Design the block that carries a spindle cartridge above a base plate. Datum: the sole, the centreline and the rear face, which meets an upright. The cartridge is a 90 mm h6 cylinder, its axis 141 mm above the sole, reaching 77 mm ahead of the rear face. It has two M8 threads in its underside, 33 and 51 ahead, in an 11 mm wall; stock screws are M8 x 70 and come up through 15 mm holes in the base. M6 screws also come from below, at 22 either side, 13 and 55 ahead. Two 6 mm dowels stand 8 mm proud, 27 either side and 34 ahead. The upright's two M6 screws enter 31.5 either side, 46 up. An accessory needs two M4 threads in the right flank, 99.5 up, 24 and 47 ahead. Side force is 400 N, 175 mm ahead of the rear face. Keep mass low; 200 a year.

Side force on a long nose wants a solid block straight under the cartridge. Mass wants aluminium: the block holds about half a litre, 1.35 kg against 3.9 kg in steel. I mill it from 6061-T6, 75 x 69 x 114 mm.

The top ends 27 mm below the axis, so the bored saddle wraps 106 degrees of the cylinder and stays open above. The front 11 mm is relieved, which leaves 58 mm of bearing length. The saddle is bored parallel to the sole, because nothing adjusts it later.

The M8 heads seat 35.5 mm up in 15 mm bores. From there to the saddle is 60.5 mm, so a 70 mm screw enters the cartridge by 9.5 mm and stops short of its inside. One dowel gets a round hole and the other a slot, which forgives small errors in their spacing. M6 threads are 13.5 mm deep for aluminium.

The part in CadQuery (millimetres):

```python
"""Pedestal."""

import cadquery as cq

PITCH = {4: 0.7, 5: 0.8, 6: 1, 8: 1.25}
CLEAR = {4: 4.5, 5: 5.5, 6: 6.6, 8: 9}
AXIS_Z = 150
PAD_Y = 77
BASE_T = 9
PED_W, PED_L, PED_H, PED_R, PED_STEP_L, PED_STEP_H = 75, 69, 114, 8, 11, 101
SADDLE_SCREWS, SADDLE_BORE, SADDLE_SINK = [(0, 26), (0, 44)], 15, 35.5
PED_SCREWS = [(x, 46) for x in (-31.5, 31.5)]
PED_FEET = [(x, y) for x in (-22, 22) for y in (22, 64)]
DOWELS = [(x, 43) for x in (-27, 27)]
DOWEL_HOLE = 6.02
DOWEL_SLOT = 8
DOWEL_DEEP = 10
M6_DEEP = 13.5
HOUSING_D = 90
HOUSING_ROOM = 91
SIDE_Y = 24
SIDE_Z = 53
SIDE_SCREWS, SIDE_DEEP = [(6, 55.5), (29, 55.5)], 10


def tapped(plane, places, d, deep):
    """Blind threads along the plane's normal, drilled three pitches deeper."""
    threads = plane.pushPoints(places).circle(d / 2).extrude(deep)
    drills = plane.pushPoints(places).circle((d - PITCH[d]) / 2).extrude(deep + 3 * PITCH[d])
    return threads.union(drills)


back = cq.Workplane("XZ")
bottom = cq.Workplane("XY", origin=(0, -PAD_Y, 0))
side = cq.Workplane("ZY", origin=(PED_W / 2, SIDE_Y - PAD_Y, SIDE_Z - BASE_T))

pedestal = (
    cq.Workplane("XY", origin=(0, -PED_L, 0))
    .box(PED_W, PED_L, PED_H, centered=(True, False, False))
    .edges("|Z and <Y")
    .fillet(PED_R)
)

# H7 saddle that carries the cartridge
pedestal = pedestal.cut(back.center(0, AXIS_Z - BASE_T).circle(HOUSING_D / 2).extrude(PED_L))
pedestal = pedestal.cut(
    cq.Workplane("XZ", origin=(0, -PED_L, AXIS_Z - BASE_T))
    .circle(HOUSING_ROOM / 2)
    .extrude(-PED_STEP_L)
)
pedestal = pedestal.cut(
    cq.Workplane("XY", origin=(0, -PED_L, PED_STEP_H))
    .box(PED_W, 2 * PED_STEP_L, PED_H, centered=(True, True, False))
)

pedestal = pedestal.cut(tapped(back, PED_SCREWS, 6, M6_DEEP))
pedestal = pedestal.cut(tapped(bottom, PED_FEET, 6, M6_DEEP))

pedestal = pedestal.cut(bottom.pushPoints(SADDLE_SCREWS).circle(CLEAR[8] / 2).extrude(PED_H))
pedestal = pedestal.cut(bottom.pushPoints(SADDLE_SCREWS).circle(SADDLE_BORE / 2).extrude(SADDLE_SINK))

# a hole for one dowel, a slot for the other
pedestal = pedestal.cut(bottom.pushPoints(DOWELS[:1]).circle(DOWEL_HOLE / 2).extrude(DOWEL_DEEP))
pedestal = pedestal.cut(bottom.pushPoints(DOWELS[1:]).slot2D(DOWEL_SLOT, DOWEL_HOLE).extrude(DOWEL_DEEP))

pedestal = pedestal.cut(tapped(side, [(z, y) for y, z in SIDE_SCREWS], 4, SIDE_DEEP))

result = pedestal
```
